The last bend of a 20 kg robot arm swings ±115° in a fork and holds the tool's motor. Zero is where the bend axis crosses the tool axis. The fork's cheeks are 46 to each side, its back wall 92 behind. On one side a gear's output, 68 across, has its face at 42 and eight M6 threads on a 42 circle; it turns the housing with up to 137 N m and alone must fix its sideways place. On the other side comes a ball bearing, 58 across and 7 wide, outer face at 44, and 0.5 behind it a cable tube's flange, 56 across and 2 thick.

Toward the tool, at 98, a 90 mm disc is held by eight M4 screws and two 5 mm pins on an 80 circle. From it a motor reaches 113 inward with its plugs; its flange is 60 square with corners rounded to an 80 circle, and its body is 58 across. Two 5 mm gauge pins set the joints' zeros: one comes through the bearing's cheek, 48 toward the tool, the other sits 84 toward the tool, on the side away from the forearm when the tool hangs down. Coolant mist; 200 a year.

Weight here loads every joint behind it, so it's an A356 sand casting with a cored motor pocket. The pocket is 66 square, 3 clear of the motor's flange at the sides and 2 at the corners, and 136 deep, which leaves 23 behind the plugs for the leads. A wider one would break into the M4 threads, which have only 2 mm of wall.

The body is 88 wide, 2 clear of each cheek. One 54 mm bore from the bearing's side runs through the pocket and spot-faces the far wall, so the eight gear screws go in from there, and their heads stay 1.5 clear of the motor. At 9 kN each and 0.12 they hold 8 × 9,000 × 0.12 × 0.021 ≈ 181 N m, against 137.

The gear's output sits in a register 2 deep. The bearing's seat is H7 but 7.5 deep, so the bearing can float 0.5 and doesn't fight the gear. The tube's step lies right behind it. All seats are milled from three sides; only the tool joint's gauge hole needs a fourth.

The part in build123d (millimetres):

```python
"""Wrist housing. The tool lies toward -Z, the gear toward +Y and the bearing toward -Y."""

import math
from functools import cache
from typing import NamedTuple
from build123d import *

PITCH = {3: 0.5, 4: 0.7, 5: 0.8, 6: 1, 8: 1.25, 10: 1.5, 12: 1.75, 16: 2}
CORE = {3: 2.5, 4: 3.3, 5: 4.2, 6: 5, 8: 6.8, 10: 8.5, 12: 10.2, 16: 14}
CLEAR = {3: 3.4, 4: 4.5, 5: 5.5, 6: 6.6, 8: 9, 10: 11, 12: 13.5, 16: 18}
LEAD_IN = 0.5
DRAFT = 1.5


class Holes(NamedTuple):
    """A pattern of holes that go into a face. kind: drill, tap or ream; sink: a counterbore's diameter and depth."""

    face: Plane
    points: list
    d: float
    depth: float
    kind: str = "drill"
    through: bool = True
    sink: tuple = ()

    def mouths(self, lift=0):
        return [self.face.location * Pos(x, y, lift) for x, y in self.points]

    def seats(self, *frames, lift=0):
        """Where the screws' heads bear, for each copy of the piece."""
        return [frame * mouth for frame in frames for mouth in self.mouths(lift - (self.sink[1] if self.sink else 0))]

    def between(self, x0, x1):
        return self._replace(points=[(x, y) for x, y in self.points if x0 < x < x1])

    def from_behind(self):
        """The same through holes, as the other side sees them."""
        face = Plane(self.face.origin - self.face.z_dir * self.depth, x_dir=self.face.x_dir, z_dir=-self.face.z_dir)
        return self._replace(face=face, points=[(x, -y) for x, y in self.points], sink=())


def tapped(face, points, d, depth):
    return Holes(face, points, d, depth, "tap", False)


def top(z, x=0, y=0):
    return Plane((x, y, z), x_dir=(1, 0, 0), z_dir=(0, 0, 1))


def under(z):
    return Plane((0, 0, z), x_dir=(1, 0, 0), z_dir=(0, 0, -1))


def left(y, x=0, z=0):
    """A face that looks along +Y; its own y points down."""
    return Plane((x, y, z), x_dir=(1, 0, 0), z_dir=(0, 1, 0))


def right(y, x=0, z=0):
    """A face that looks along -Y; its own y points up."""
    return Plane((x, y, z), x_dir=(1, 0, 0), z_dir=(0, -1, 0))


def across(x, way=1, z=0):
    """A face that looks along +X or -X; its own y points up."""
    return Plane((x, 0, z), x_dir=(0, way, 0), z_dir=(way, 0, 0))


def polar(r, angle):
    return r * math.cos(math.radians(angle)), r * math.sin(math.radians(angle))


def circle(pcd, count, start=0):
    return [polar(pcd / 2, start + 360 * k / count) for k in range(count)]


class Reducer(NamedTuple):
    """z runs from the output's face toward the input. The case's flange lies between front and seat."""

    flange: float
    spigot: float
    front: float
    seat: float
    length: float
    pcd: float
    count: int
    screw: int
    output: float
    out_pcd: float
    out_count: int
    out_screw: int
    bore: float

    def bolts(self):
        return circle(self.pcd, self.count, 180 / self.count)

    def out_bolts(self):
        return circle(self.out_pcd, self.out_count, 180 / self.out_count)


J5_UNIT = Reducer(110, 86, 14, 28, 36, 98, 10, 5, 68, 42, 8, 6, 17)
J6_UNIT = Reducer(90, 56, 3, 30, 33, 80, 8, 4, 66, 52, 8, 4, 34)
LINK_DOWEL = 5
LINK_DOWEL_IN = 9
ZERO_PIN, ZERO_DEPTH = 5, 10  # each joint has two seats for a gauge pin, which are in line with the joint at 0
WRIST_HALF, WRIST_R, WRIST_FACE, WRIST_ROOM, WRIST_ROOM_TOP, WRIST_SPOT_Y = 44, 52, 98, 66, 38, 36.5
J5_Y = WRIST_HALF - 2
BEARING_D = 58
BEARING_W = 7
BEARING_SHOULDER = 54
BEARING_FLOAT = 0.5
J5_SLEEVE_SEAT = 56, 2.5  # the cable tube's flange is pressed into this step, whose depth counts from the bearing's inner face
J5_ZERO_R = 48
WRIST_ZERO = Holes(right(-WRIST_HALF), [(0, -J5_ZERO_R)], ZERO_PIN, 8, "ream", False)
J6_ZERO = Holes(across(WRIST_R - 0.5, z=-84), [(0, 0)], ZERO_PIN, ZERO_DEPTH, "ream", False)  # for a gauge that reaches to the tool flange's pin hole
WRIST_BOLTS = Holes(right(WRIST_SPOT_Y), J5_UNIT.out_bolts(), CLEAR[6], J5_Y - WRIST_SPOT_Y)
WRIST_TAPS = tapped(under(-WRIST_FACE), J6_UNIT.bolts(), 4, 12)
WRIST_PINS = Holes(under(-WRIST_FACE), circle(J6_UNIT.pcd, 2), LINK_DOWEL, LINK_DOWEL_IN, "ream", False)


def drill(*sets):
    for holes in sets:
        with Locations(*holes.mouths()):
            Hole(holes.d / 2, holes.depth)
            if holes.kind == "tap" and not holes.through:
                Hole(CORE[holes.d] / 2, holes.depth + 3 * PITCH[holes.d])
            if holes.sink:
                Hole(holes.sink[0] / 2, holes.sink[1])


def bore(face, d, depth, lead_in=LEAD_IN):
    """A seat that goes into a face, with its lead-in."""
    with Locations(face.location):
        if lead_in:
            Cone(d / 2, d / 2 + lead_in, lead_in, align=(Align.CENTER, Align.CENTER, Align.MAX), mode=Mode.SUBTRACT)
        Cylinder(d / 2, depth, align=(Align.CENTER, Align.CENTER, Align.MAX), mode=Mode.SUBTRACT)


def half_section(*points):
    """The sketch of a turned piece, from (diameter, z) corners."""
    with BuildSketch(Plane.XZ) as sketch:
        Polygon(*[(d / 2, z) for d, z in points], align=None)
    return sketch.sketch


def oblong(face, w, h, radius, x=0, y=0):
    with BuildSketch(face) as sketch:
        with Locations((x, y)):
            RectangleRounded(w, h, radius)
    return sketch.sketch


@cache
def wrist_skin():
    with BuildPart() as skin:
        for face, down in ((right(0), Align.MAX), (left(0), Align.MIN)):
            with BuildSketch(face):
                Circle(WRIST_R + 1)
                Rectangle(2 * WRIST_R + 2, WRIST_FACE + 10, align=(Align.CENTER, down))
            extrude(amount=WRIST_HALF, taper=DRAFT)
        revolve(half_section((0, -WRIST_FACE), (2 * WRIST_R - 1, -WRIST_FACE), (2 * WRIST_R - 1, -70), (2 * WRIST_R + 16, -30), (2 * WRIST_R + 16, 24), (2 * WRIST_R - 20, WRIST_R + 3), (0, WRIST_R + 3)), Axis.Z, mode=Mode.INTERSECT)
    return skin.part


@cache
def wrist_room():
    with BuildPart() as room:
        extrude(oblong(top(-WRIST_FACE), WRIST_ROOM, WRIST_ROOM, 11), WRIST_FACE + WRIST_ROOM_TOP)
        fillet(room.faces().sort_by(Axis.Z)[-1].edges(), 10)
    return room.part


with BuildPart() as wrist:
    add(wrist_skin())
    add(wrist_room(), mode=Mode.SUBTRACT)
    bore(left(WRIST_HALF), J5_UNIT.output, WRIST_HALF - J5_Y)
    bore(right(-WRIST_HALF), BEARING_D, BEARING_W + BEARING_FLOAT)
    bore(right(BEARING_W - WRIST_HALF), *J5_SLEEVE_SEAT, 0)
    bore(right(-WRIST_HALF), BEARING_SHOULDER, WRIST_HALF + WRIST_SPOT_Y, 0)
    drill(WRIST_BOLTS, WRIST_TAPS, WRIST_PINS, WRIST_ZERO, J6_ZERO)

result = wrist.part
```
